Inside a gantry's hollow arm, one block has to join three things: a ball guide, a lead-screw nut and the clamp that carries the tool column. Please design that block.

All positions are from the lead screw's axis at the block's mid-length; x runs along the screw, y towards the clamp.

- Guide block: top face at y -10, 60 long and 40 wide, four M3 threads at x ±14, z ±14.
- Nut: 16 mm body, 20 mm long, entering from the -x end. Its flange has two M3 holes at z ±11.
- Clamp: seats at y 20 over an area 62 x 24 mm, with four M4 screws at x ±23, z ±6 that reach 7 mm in.
- Cavity: z ±24, and y up to 27; beyond z ±16 only up to 21.7, as screw ribs fill the corners.
- Home sensor: 5 mm across, standing up from the cavity's floor at y 10, with its face at z -21. It must see the block's lower face when the -x end comes over it; its range is 3 mm on aluminium.

The probe can push up with 67 N at x 47, y 55. It runs dry indoors. 300 a year.

The guide's and clamp's faces must be parallel, and the nut's face square to both, so this is a milled 6061 block, tumbled and anodised: 62 mm long, 40 mm high and 30 mm from guide to clamp. It covers the guide block fully and keeps 4 mm from the cavity above and below, and 1.7 mm from the corner ribs. Its lower face passes 1 mm over the home sensor, within the sensor's 3 mm range.

A 16.2 mm bore runs right through. It clears the nut's 16 mm body and lets the screw pass out of the far end. The nut's flange is screwed to the end face, in M3 threads 7.5 mm deep.

The guide screws come in from the clamp side, and the clamp partly covers them. Their heads are therefore sunk 13 mm, leaving 17 mm of metal under each. At z ±14 the screw holes still leave about 4 mm to the central bore.

The clamp's M4 threads are 8.5 mm deep for 7 mm of screw. Their drilled ends stop short of the nut's bore, so no chips or screw ends reach the nut.

The model, in build123d:

```python
"""Y carriage."""

from collections import namedtuple
from build123d import *

X, Y, Z = Vector(1, 0, 0), Vector(0, 1, 0), Vector(0, 0, 1)
CUT, BOTH = Mode.SUBTRACT, (-1, 1)
UNF = 6.35  # 1/4-28 flat-bottom port
PITCH = {3: 0.5, 4: 0.7, 5: 0.8, 6: 1, UNF: 0.907, 8: 1.25, 12: 1.5}
CORE = {3: 2.5, 4: 3.3, 5: 4.2, 6: 5, UNF: 5.5, 8: 6.8, 12: 10.5}
CLEAR = {3: 3.4, 3.5: 3.9, 4: 4.5, 5: 5.5, 6: 6.6}
COUNTERBORE = {3: 6.5, 4: 7.5, 5: 9, 6: 11}
HEADS = {"ISO4762": {3: (5.5, 3), 4: (7, 4), 5: (8.5, 5), 6: (10, 6)}, "ISO7045": {3: (5.6, 2.4), 4: (8, 3.1)},
         "ISO7380": {3: (5.7, 1.65), 4: (7.6, 2.2)}, "TAPPING": {3.5: (6.6, 2.9)}}
BASE_T = 4
DECK = 48
SHEET = 2
CAB_W = 142
SEAM = 304
SIDE, INSIDE = CAB_W / 2, CAB_W / 2 - SHEET
NOSE = 529
COVER_T = 4
COVER_FLOOR = 10
BOARD_SIZE, BOARD_HOLES, STANDOFF_H = (200, 130, 1.6), (94, 118), 10
BEAM_L = 694
BEAM_H = 136
BEAM_BACK = 8
BEAM_T = 4
BEAM_PORTS = (44, 82, 94)  # middle and pitches
UPRIGHT = (132, 30, 282)
ARM_L, ARM_W, ARM_H, ARM_T, ARM_SEAT = 464, 60, 54, 3, -24
CARRIAGE_L = 63
CARRIAGE_H = 76
PLATE_T = 6
X_SCREW = 32
CHAIN_R = 25
CHAIN_AT = (20, 350)
Y_CARRIAGE_L = 62
Y_CARRIAGE_SIDE = 20
CLAMP_FACE = 40
CLAMP_H = 46
JAW_T = 6
Y_RANGE = (-4, 336)
HEIGHT_RANGE = (-158, 1)
NUT_D = 16
NUT_FLANGE = 4
STATION_Y = Y_RANGE[0] + 2  # rinse well and ports lie short of the stop
Guide = namedtuple("Guide", "width height top block_w block_l")
WIDE_21, WIDE_12 = Guide(37, 11, 21, 68, 59), Guide(24, 8.5, 14, 40, 60)
NEMA17, NEMA23 = (42.3, 31, 22), (56.4, 47.14, 38.1)  # face, hole pitch, pilot
COLUMN_D, COLUMN_W, COLUMN_H, COLUMN_T, END_T = 72, 52, 324, 4, 5
SLOT_Y = -3
BELT_X = -4
BELT_Y = 10.5
DRIVE_Z = 50
IDLER_Z = 303.5
PULLEY_D = 13.6
BELT_T = 1.2
BELT_PLATE = (18.6, 19, 5)
BELT_BACK = BELT_X + PULLEY_D / 2 + BELT_T
SLIDE_Z = 229
SLIDE_FRONT = 29
HOLDER_X = (40, 61)
HOLDER_H = 40
PROBE_AT = (47, -11)
BOX_BACK = -57
THIN = 1.5
PLATE_BACK = -15
PLATE_Z = (-240, 60)
EAR_T = 6
THRUST_H = 5
FINGER_TOP = -109
FINGER_H = 8
PUMP_SCREW, PUMP_RAIL_Y, SHELF, ANGLE = -42, 32, -192, (50, 30, 5, 68)
INJECTOR_D = 165
INJECTOR_W = 190
INJECTOR_LIP = 14
INJECTOR_VALVE = (44, 40)
BAR_T = 12
CAB = Pos(7, 83, DECK)
BEAM = CAB * Pos(41, SIDE, 208)
POST = Pos(81, BEAM.position.Y + BEAM_L, DECK)
ARM = BEAM * Pos(WIDE_21.top + CARRIAGE_L + PLATE_T, 42, 0)
CARRIAGE = ARM * Pos(56, 0, 0)
COLUMN = CARRIAGE * Pos(0, CLAMP_FACE + COLUMN_W / 2, -24)
SLIDE = COLUMN * Pos(0, 0, SLIDE_Z)
CAP = COLUMN * Pos(0, 0, COLUMN_H)
PROBE = SLIDE * Pos(*PROBE_AT, 0)
PUMP = CAB * Pos(NOSE - COVER_T + 1, 0, 254)
PUMP_SLIDE = PUMP * Pos(PUMP_SCREW, 0, FINGER_TOP - FINGER_H)
RINSE = Pos(PROBE.position.X + STATION_Y, 362, DECK + SHEET)
INJECTOR = Pos(107.5, 743, DECK)
BAR = Pos(RINSE.position.X, POST.position.Y, 163)


def on(origin, way, *points):
    """Places at points of a sub-assembly, their z pointing out of the face."""
    return [origin * Plane(p, Y if abs(way.X) > 0.5 else X, way).location for p in points]


def grid(place, dx, dy, nx=2, ny=2):
    return [place * Pos((i - (nx - 1) / 2) * dx, (j - (ny - 1) / 2) * dy) for i in range(nx) for j in range(ny)]


FLIP = Rot(180, 0, 0)
[X_RAIL] = on(BEAM, X, (0, BEAM_L / 2, 0))
[X_BLOCK] = on(BEAM, X, (0, ARM.position.Y - BEAM.position.Y, 0))
[X_MOTOR] = on(BEAM, Y, (X_SCREW, -SHEET, 0))
[X_NUT] = on(BEAM, Y, (X_SCREW, ARM.position.Y - BEAM.position.Y + ARM_W / 2, 0))
[X_BEARING] = on(BEAM, Y, (X_SCREW, BEAM_L + UPRIGHT[1], 0))
[Y_RAIL], [Y_BLOCK] = on(ARM, Y, (222, ARM_SEAT, 0)), on(CARRIAGE, Y, (0, ARM_SEAT, 0))
[Y_MOTOR], [Y_NUT] = on(ARM, X, (-PLATE_T, 0, 0)), on(CARRIAGE, -X, (-Y_CARRIAGE_L / 2, 0, 0))
[Z_MOTOR, IDLER] = on(COLUMN, -Y, (BELT_X, COLUMN_W / 2, DRIVE_Z), (BELT_X, COLUMN_W / 2 - COLUMN_T, IDLER_Z))
[BELT_CLAMP] = on(SLIDE, -X, (BELT_BACK, BELT_Y, 40))
PUMP_RAIL, PUMP_BLOCK = [p * Rot(0, 0, 90) for p in on(PUMP, -X, (PLATE_BACK, PUMP_RAIL_Y, -125), (PLATE_BACK, PUMP_RAIL_Y, FINGER_TOP - FINGER_H + 20))]
PUMP_MOTOR, PUMP_NUT = PUMP * Pos(PUMP_SCREW, 0, SHELF - ANGLE[2]), PUMP_SLIDE * Pos(0, 0, WIDE_12.block_w) * Rot(0, 0, 55)
VALVE_MOTOR, ROTOR = on(PUMP, X, (PLATE_BACK, 0, 0), (THRUST_H / 2, 0, 0))
BOARD, SUPPLY = on(CAB, -Y, (270, SIDE - STANDOFF_H, 110), (270, INSIDE, 237))  # the supply hangs on the wall, high above spills
CHAIN_ENDS = [BEAM * Pos(*CHAIN_AT, BEAM_T - BEAM_H / 2),
              BEAM * Pos(CHAIN_AT[0] + 2 * CHAIN_R, ARM.position.Y - BEAM.position.Y + 4, -CARRIAGE_H / 2) * Rot(0, 180, 0)]
[CONDUIT_CLIP] = on(BEAM, -X, (-BEAM_BACK, 398, 35))
[Z_SENSOR], [PUMP_SENSOR] = on(COLUMN, X, (COLUMN_T - COLUMN_D / 2, -6, 278)), on(PUMP, -X, (PLATE_BACK, 0, FINGER_TOP + 1.5))
[LAMP], EARTH = on(CAB, X, (NOSE - COVER_T, -29, 314)), CAB * Pos(45, -10, SHEET)
[PUMP_EARTH] = on(PUMP, -X, (PLATE_BACK, -32, -50))
[INJECTION_VALVE] = on(INJECTOR, X, (INJECTOR_D / 2 - SHEET, *INJECTOR_VALVE))
BRACKET = COLUMN * Pos(46, COLUMN_W / 2 + 41, DRIVE_Z)
[BOX_FACE] = on(CAP, -X, (BOX_BACK, 0, -35))
Screws = namedtuple("Screws", "standard d length grip places")
SCREWS = {
    "Chassis screw": Screws("ISO7045", 4, 6, SHEET, grid(CAB * Pos(215, -5, 0), 370, 90)),
    "Side screw": Screws("ISO7045", 4, 8, SHEET, on(CAB, -Y, *[(12.5, -INSIDE, 31 + 112 * k) for k in range(3)])),
    "Cover screw": Screws("ISO7045", 4, 8, SHEET, [p for s in BOTH for p in on(CAB, Y * s, *[(36 + 185 * k, s * INSIDE, SEAM + 8) for k in range(3)])]),
    "Front cover screw": Screws("ISO4762", 4, 16, COVER_FLOOR, grid(CAB * Pos(455, 0, 0), 0, 108, 1)),
    "Lip screw": Screws("TAPPING", 3.5, 9.5, SHEET, on(CAB, Y, (422, INSIDE, 13))),
    "Stud screw": Screws("ISO4762", 5, 12, SHEET, on(CAB, -Y, (52, SIDE, 362), (404, SIDE, 362))),
    "Bond screw": Screws("ISO7045", 4, 8, 0.8, [PUMP_EARTH]),
    "Earth screw": Screws("ISO7045", 4, 8, SHEET + 0.8, [EARTH * Pos(0, 0, -SHEET)]),
    "Board screw": Screws("ISO7045", 3, 6, BOARD_SIZE[2], grid(BOARD, *BOARD_HOLES, 3)),
    "Upright screw": Screws("ISO4762", 6, 16, BASE_T, grid(POST * Pos(0, UPRIGHT[1] / 2) * FLIP, 92, 0, 2, 1)),
    "Beam screw": Screws("ISO4762", 6, 16, SHEET, grid(on(BEAM, -Y, (BEAM_PORTS[0], 0, 0))[0], *BEAM_PORTS[1:])),
    "Beam end screw": Screws("ISO4762", 6, 35, 23, grid(on(BEAM, Y, (BEAM_PORTS[0], BEAM_L, 0))[0], *BEAM_PORTS[1:])),
    "X rail screw": Screws("ISO4762", 4, 12, 5.7, grid(X_RAIL, 50, 22, 13)),
    "X block screw": Screws("ISO4762", 5, 25, 19, grid(X_BLOCK * Pos(0, 0, WIDE_21.top), 29, 60)),
    "X motor screw": Screws("ISO4762", 4, 10, 5, grid(X_MOTOR * FLIP, NEMA23[1], NEMA23[1])),
    "X nut screw": Screws("ISO4762", 3, 10, NUT_FLANGE, grid(X_NUT, 0, 22, 1)),
    "End bearing screw": Screws("ISO7380", 4, 12, 4, grid(X_BEARING, 0, 32, 1)),
    "Chain screw": Screws("ISO7380", 3, 6, 2, [p for end in CHAIN_ENDS for p in grid(end * Pos(0, -30.5), 9, 0, 2, 1)]),
    "Conduit screw": Screws("ISO7045", 4, 6, 1, [CONDUIT_CLIP * Pos(14, 0)]),
    "Arm plate screw": Screws("ISO4762", 4, 16, PLATE_T, grid(Y_MOTOR, 68, 40)),
    "Arm screw": Screws("ISO4762", 4, 20, PLATE_T, grid(on(ARM, -X, (0, 0, 0))[0], 51, 40)),
    "Arm cap screw": Screws("ISO7380", 3, 8, ARM_T, on(ARM, -Z, *[(ARM_L - 5, s * 14, ARM_T - ARM_H / 2) for s in BOTH])),
    "Y rail screw": Screws("ISO4762", 4, 10, 4, grid(Y_RAIL, 40, 0, 10, 1)),
    "Y block screw": Screws("ISO4762", 3, 20, 17, grid(Y_BLOCK * Pos(0, 0, WIDE_12.top), 28, 28)),
    "Y motor screw": Screws("ISO4762", 3, 10, PLATE_T, grid(Y_MOTOR, NEMA17[1], NEMA17[1])),
    "Y nut screw": Screws("ISO4762", 3, 10, NUT_FLANGE, grid(Y_NUT, 0, 22, 1)),
    "Z clamp screw": Screws("ISO4762", 4, 20, 13, grid(on(CARRIAGE, Y, (0, Y_CARRIAGE_SIDE, 0))[0], 46, 12)),
    "Jaw screw": Screws("ISO4762", 4, 16, JAW_T + 1, on(CARRIAGE, X, (COLUMN_D / 2 - 1, 35.5, 0))),
    "Stop screw": Screws("ISO4762", 3, 5, 0, on(CARRIAGE, -Y, (-3, CLAMP_FACE, (CLAMP_H + HEADS["ISO4762"][3][0]) / 2 - HEIGHT_RANGE[0]))),
    "Z motor screw": Screws("ISO4762", 4, 10, 5, grid(Z_MOTOR * FLIP, NEMA23[1], NEMA23[1])),
    "Idler screw": Screws("ISO7380", 4, 8, COLUMN_T, [IDLER * FLIP]),
    "Belt screw": Screws("ISO4762", 3, 10, BELT_PLATE[2], grid(BELT_CLAMP, 13, 0, 2, 1)),
    "Holder screw": Screws("ISO4762", 3, 40, HOLDER_X[1] - SLIDE_FRONT + 0.5, grid(on(SLIDE, X, (SLIDE_FRONT, SLOT_Y, HOLDER_H / 2))[0], 0, 22, 1)),
    "Column cap screw": Screws("ISO7380", 4, 16, END_T + THIN, on(CAP, Z, (-3, -19, 0), (26, 19, 0))),
    "Z foot screw": Screws("ISO7380", 4, 12, 2.5, on(COLUMN, -Z, (-3, -19, 0), (26, 19, 0))),
    "Spring clip screw": Screws("ISO7045", 3, 6, THIN + 0.6, [BOX_FACE * Pos(0, 0, -THIN)]),
    "Bracket screw": Screws("ISO7380", 3, 6, THIN, grid(Z_MOTOR * Pos(0, 0, -41) * FLIP, 0, 32, 1)),
    "Solenoid screw": Screws("ISO7380", 3, 6, THIN, on(BRACKET, -X, (0, -27, -16), (0, -27, 6))),
    "Pump screw": Screws("TAPPING", 3.5, 13, 6, grid(on(PUMP, -X, (PLATE_BACK + 6, 0, sum(PLATE_Z) / 2))[0], 70, 284)),
    "Pump rail screw": Screws("ISO4762", 4, 10, 4, grid(PUMP_RAIL, 40, 0, 3, 1)),
    "Pump block screw": Screws("ISO4762", 3, 12, 9, grid(PUMP_BLOCK * Pos(0, 0, WIDE_12.top), 28, 28)),
    "Pump nut screw": Screws("ISO4762", 3, 10, NUT_FLANGE, grid(PUMP_NUT, 0, 22, 1)),
    "Pump motor screw": Screws("ISO4762", 3, 10, ANGLE[2], grid(PUMP_MOTOR, NEMA17[1], NEMA17[1])),
    "Angle screw": Screws("ISO4762", 4, 12, ANGLE[2], grid(on(PUMP, -X, (PLATE_BACK, 0, SHELF - 22))[0], 54, 0, 2, 1)),
    "Valve motor screw": Screws("ISO4762", 3, 8, 2, grid(VALVE_MOTOR * Rot(0, 0, 90) * FLIP, 50, 0, 2, 1)),
    "Valve screw": Screws("ISO4762", 4, 16, EAR_T, on(PUMP, X, (0, -22.5, 0), (0, 22.5, 0))),
    "Pump sensor screw": Screws("ISO7380", 3, 16, 8, grid(PUMP_SENSOR * Pos(0, -22), 0, 20, 1)),
    "Injector screw": Screws("ISO7045", 4, 6, SHEET, grid(INJECTOR * Pos(-(INJECTOR_D + INJECTOR_LIP) / 2, 0), 0, 150, 1)),
    "Injector cover screw": Screws("ISO7045", 4, 8, SHEET, [p for s in BOTH for p in grid(on(INJECTOR, Y * s, (0, s * (INJECTOR_W / 2 - SHEET), 14))[0], 135, 0, 2, 1)]),
    "Injection valve screw": Screws("ISO7380", 4, 10, 2 * SHEET, grid(INJECTION_VALVE, 0, 44, 1)),
    "Port bar screw": Screws("ISO4762", 5, 40, UPRIGHT[1], on(BAR, Y, (-132, 0, -BAR_T / 2), (-99, 0, -BAR_T / 2))),
}


def span(size):
    return size if isinstance(size, tuple) else (-size / 2, size / 2)


def block(x, y, z, mode=Mode.ADD):
    """Each size is (from, to), or a length about the origin."""
    spans = [span(s) for s in (x, y, z)]
    with Locations(tuple(sum(s) / 2 for s in spans)):
        Box(*[abs(b - a) for a, b in spans], mode=mode)


def boss(d, z, places=(Pos(),), origin=Pos(), mode=Mode.ADD):
    with Locations(*[origin.inverse() * p * Pos(0, 0, sum(z) / 2) for p in places]):
        Cylinder(d / 2, abs(z[1] - z[0]), mode=mode)


def hole(d, z, places=(Pos(),), origin=Pos()):
    boss(d, z, places, origin, CUT)


def thread(d, depth, places=(Pos(),), origin=Pos(), blind=True):
    hole(d, (-depth, 0), places, origin)
    if blind:
        hole(CORE[d], (-depth - 3 * PITCH[d], 0), places, origin)


def tapped(origin, *names, through=None):
    for s in map(SCREWS.get, names):
        thread(s.d, through or s.length - s.grip + 1.5, s.places, origin, not through)


def cleared(origin, *names, sunk=0):
    for s in map(SCREWS.get, names):
        hole(CLEAR[s.d], (0, s.grip), s.places, origin)
        if sunk:
            hole(COUNTERBORE[s.d], (s.grip, sunk), s.places, origin)


with BuildPart() as part:
    block(Y_CARRIAGE_L, (ARM_SEAT + WIDE_12.top, Y_CARRIAGE_SIDE), WIDE_12.block_w)
    hole(NUT_D + 0.2, (-Y_CARRIAGE_L, 0), [Y_NUT], CARRIAGE)
    cleared(CARRIAGE, "Y block screw", sunk=30)
    tapped(CARRIAGE, "Y nut screw", "Z clamp screw")

result = part.part
```
